The controls of a powered bed sit in a flat plastic box that is screwed up against the underside of the wooden seat panel. Design the half that lies against the wood; 4,000 a year.

Datum is the box's centre, with z = 0 at the wood.

- The other half is a cover, 202 x 132 mm outside with 2.5 mm walls. It has an ear at each end, and 4.2 mm screws pass through the ears of both halves at x = ±110. The cover must not shift sideways.
- The circuit board is 190 x 90 x 1.6 mm, with its underside at z = 9.5 to clear the solder side. It is held by 2.9 x 9.5 mm tapping screws at x = -90, -22.5 and 90, y = -38 and 40.

The electronics switch up to 200 W at 24 V, under bedding, so the plastic must not feed a flame.

Flame and volume settle it: flame-retardant ABS (V0), injection moulded. The plate is 2.5 mm thick and follows the cover's 202 x 132 mm outline. Ears 30 mm wide bring it to 238 mm overall, with 5 mm holes for the 4.2 mm screws. The same two screws hold both halves, so the box needs no others.

A rim 1.5 mm wide and 2.5 mm high stands 0.8 mm inside the cover's walls and locates it.

Six posts, 7 mm high, carry the circuit board. They taper from 6.4 to 6 mm, so they leave the mould. The screws reach 9.5 - 1.6 = 7.9 mm below the board, more than the posts' height. Their 2.3 mm holes are therefore 8.5 mm deep and run into the plate, leaving 1 mm of floor. Inside corners have a 0.8 mm radius.

The model, in CadQuery:

```python
"""Control base."""

import cadquery as cq

TAPPING_HOLE = 5
PCB_Z = 9.5
PCB_SCREWS = [(x, y) for x in (-90, -22.5, 90) for y in (-38, 40)]
BOX_L = 202
BOX_W = 132
BOX_R = 6
BOX_WALL = 2.5
BOX_SCREW = 110
BLEND = 0.8  # in the inside corners of mouldings


def rounded_plate(length, width, radius, height, z=0):
    return (
        cq.Workplane("XY", origin=(0, 0, z))
        .rect(length, width)
        .extrude(height)
        .edges("|Z")
        .fillet(radius)
    )


def ears():
    return rounded_plate(2 * BOX_SCREW + 18, 30, 8, BOX_WALL)


# plate, with the corners between it and the ears blended
plate = (
    rounded_plate(BOX_L, BOX_W, BOX_R, BOX_WALL)
    .union(ears())
    .edges(cq.selectors.BoxSelector((-BOX_L / 2 - 1, -16, 0.1), (BOX_L / 2 + 1, 16, BOX_WALL - 0.1)))
    .fillet(BLEND)
)
ear_holes = (
    cq.Workplane("XY")
    .pushPoints([(-BOX_SCREW, 0), (BOX_SCREW, 0)])
    .circle(TAPPING_HOLE / 2)
    .extrude(BOX_WALL)
)
plate = plate.cut(ear_holes)

# rim that locates the cover
rim_l = BOX_L - 2 * (BOX_WALL + BLEND)
rim_w = BOX_W - 2 * (BOX_WALL + BLEND)
rim = rounded_plate(rim_l, rim_w, 3, 2.5, BOX_WALL).cut(
    rounded_plate(rim_l - 2 * 1.5, rim_w - 2 * 1.5, 3 - 1.5, 2.5, BOX_WALL)
)

# bosses for the PCB
boss = cq.Solid.makeCone(3.2, 3, PCB_Z - BOX_WALL)
bosses = (
    cq.Workplane("XY", origin=(0, 0, BOX_WALL))
    .pushPoints(PCB_SCREWS)
    .eachpoint(lambda loc: boss.moved(loc), combine=True)
)

# blend the feet of the rim and the bosses
body = (
    plate.union(rim)
    .union(bosses)
    .edges(
        cq.selectors.BoxSelector(
            (-rim_l / 2 - 1, -rim_w / 2 - 1, BOX_WALL - 0.1),
            (rim_l / 2 + 1, rim_w / 2 + 1, BOX_WALL + 0.1),
            boundingbox=True,
        )
    )
    .fillet(BLEND)
)

screw_holes = (
    cq.Workplane("XY", origin=(0, 0, PCB_Z))
    .pushPoints(PCB_SCREWS)
    .circle(1.15)
    .extrude(-(PCB_Z - 1))
)

result = body.cut(screw_holes)
```
